An antenna on our toy robot is a stack of loose ornaments on a round mast. We need the lowest one, a slim taper that makes the antenna look drawn out towards its tip.

The mast is 3.2 mm in diameter. The piece stands on a flat hub face 7.0 mm across, which is the datum, and the next ornament rests on it 12.0 mm higher. The top ornament grips the mast and holds the stack down, so this one must slide on freely. It carries nothing but a child's handling.

Each robot has two antennas: 100,000 pieces a year.

The job is looks and a free fit, so this is a simple ABS moulding, coloured right through. It is 12.0 mm long. Its foot is 6.4 mm across and stands wholly on the 7.0 mm hub face. At 1.8 mm up it steps out to 7.4 mm, then narrows to 5.2 mm at the top.

The step is where the mould parts, so the parting line falls on an edge and doesn't cross the smooth taper. The halves open along the axis.

A long bore needs draft. Two core pins meet in the middle, so it narrows from 3.55 mm at each end to about 3.34 mm. That still clears the 3.2 mm mast. One pin tapering the whole way would need a 3.76 mm mouth. At the top, that would thin the wall from about 0.8 mm to 0.7 mm. At the foot it would leave 1.3 mm, so a single pin from there would work too; two pins keep the fit closer at the foot.

The model, in build123d:

```python
"""Cone, with its foot at z = 0. It slides on the mast, as the next ornament does; the top one holds both down."""

from math import radians, tan
from build123d import *

WIDE = 7.4                      # across the step, where the cone is widest
ROUND = WIDE / 2
BAR = 3.2
DRAFT = 1
SLOPE = tan(radians(DRAFT))
CONE_L = 12


def outline(points):
    with BuildSketch() as sketch:
        Polygon(*points, align=None)
    face = sketch.sketch.face()
    return face if face.normal_at().Z > 0 else -face


def turned(points):
    """A solid of revolution about Z through (radius, height)."""
    with BuildPart() as part:
        revolve(Plane.XZ * outline(points), Axis.Z)
    return part.part


def peg(d, start, end, at=(0, 0)):
    """A round boss or core pin that narrows from start to end."""
    return Pos(*at) * turned([(0, start), (d / 2, start), (d / 2 - SLOPE * abs(end - start), end), (0, end)])


with BuildPart() as cone:
    add(turned([(0, 0), (3.2, 0), (3.2, 1.8), (ROUND, 1.8), (2.6, CONE_L), (0, CONE_L)]))
    add([peg(BAR + 0.35, end, CONE_L / 2) for end in (0, CONE_L)], mode=Mode.SUBTRACT)

result = cone.part
```
